- Closes one end of a gripper jaw, so that the roller cages can't creep out of its three raceways, and holds a steel screw head where a proximity switch can see it.
- Datum: the M2 thread in the jaw's flat end face. A ledge lies 4.2 mm below it, the channel roof 4.1 mm above.
- Sideways, the channel wall is 2.85 mm from the thread on one side; the partner jaw's holder begins 2.85 mm away on the other.
- Raceways: V-grooves along the jaw's sides, 1.9 mm wide where they meet the end face. Two face the channel wall, centred 2.6 mm below and 2.3 mm above the thread; one faces the partner jaw, 1.4 mm below the thread.
- Screw: M2 × 5 socket head, 3.8 mm across and 2 mm high. The head must span 2.7 to 4.7 mm from the end face. The thread is 2.8 mm deep.
- A blind hole in the jaw, 1.6 mm wide and 0.7 mm deep, lies 2.6 mm below the thread.
- Load: light pushes from the cages, and the screw's clamping. Dry indoor air, some grease.
- 12,000 a year.

At 12,000 a year a small mould pays. Glass-filled PA6 keeps its shape under the screw better than plain nylon.

The plate is 5.3 × 8 mm and 0.8 mm thick. It covers the raceway ends and clears wall and neighbour by 0.2 mm. Its lower edge stands on the jaw's ledge, so one screw is enough and the plate can't turn.

A boss of 5.2 × 3.7 mm stands out 1.9 mm. With the plate it makes 2.7 mm, which puts the screw head where the switch looks, and leaves 2.3 mm of screw in the jaw.

The back is flat and forms the parting face of a two-plate mould; the boss has 0.5° of draft. A gate leaves a stub, and on the back it would hold the plate off the jaw. It is placed 2.6 mm below the screw, over the jaw's blind hole. Two shallow ejector marks lie above and below the boss.

The model, in CadQuery:

```python
"""End holder. Keeps the rollers from creeping out of a jaw's raceways; the boss carries the screw that the switches sense.

Drawn lying on its back: the origin is the thread's axis at the jaw's end face, Y points up and Z out of the jaw.
LIP_H and HOLDER_Z are the heights of ledge and thread above the jaw's underside.
"""

import cadquery as cq

EDGE = 0.2  # broken edges
DRAFT = 0.5  # degrees, on moulded pieces
LIP_H = 0.5
HOLDER_W, HOLDER_H, HOLDER_R = 5.3, 8.0, 0.3  # 0.2 clear of its neighbour and of the wall
HOLDER_T = 0.8
BOSS_W, BOSS_H, BOSS_OUT, BOSS_R = 5.2, 3.7, 1.9, 0.4
HOLDER_HOLE = 2.2
EJECTOR_D, EJECTOR_DEPTH, EJECTOR_Z = 1.6, 0.05, 2.8
HOLDER_Z = 4.7
PLATE_DROP = HOLDER_Z - LIP_H - HOLDER_H / 2  # the plate stands on the jaw's lip, which keeps it from turning

plate = (
    cq.Workplane("XY", origin=(0, -PLATE_DROP, 0))
    .box(HOLDER_W, HOLDER_H, HOLDER_T, centered=(True, True, False))
    .edges("|Z")
    .fillet(HOLDER_R)
)

boss = (
    cq.Workplane("XY", origin=(0, 0, HOLDER_T))
    .placeSketch(cq.Sketch().rect(BOSS_W, BOSS_H).vertices().fillet(BOSS_R))
    .extrude(BOSS_OUT, taper=DRAFT)
    .faces(">Z")
    .edges()
    .fillet(EDGE)
)

ejectors = (
    cq.Workplane("XY", origin=(0, 0, HOLDER_T))
    .pushPoints([(0, EJECTOR_Z), (0, -EJECTOR_Z)])
    .circle(EJECTOR_D / 2)
    .extrude(-EJECTOR_DEPTH)
)

holder = (
    plate.union(boss)
    .faces(">Z")
    .workplane(origin=(0, 0, 0))
    .hole(HOLDER_HOLE)
    .cut(ejectors)
)

result = holder
```
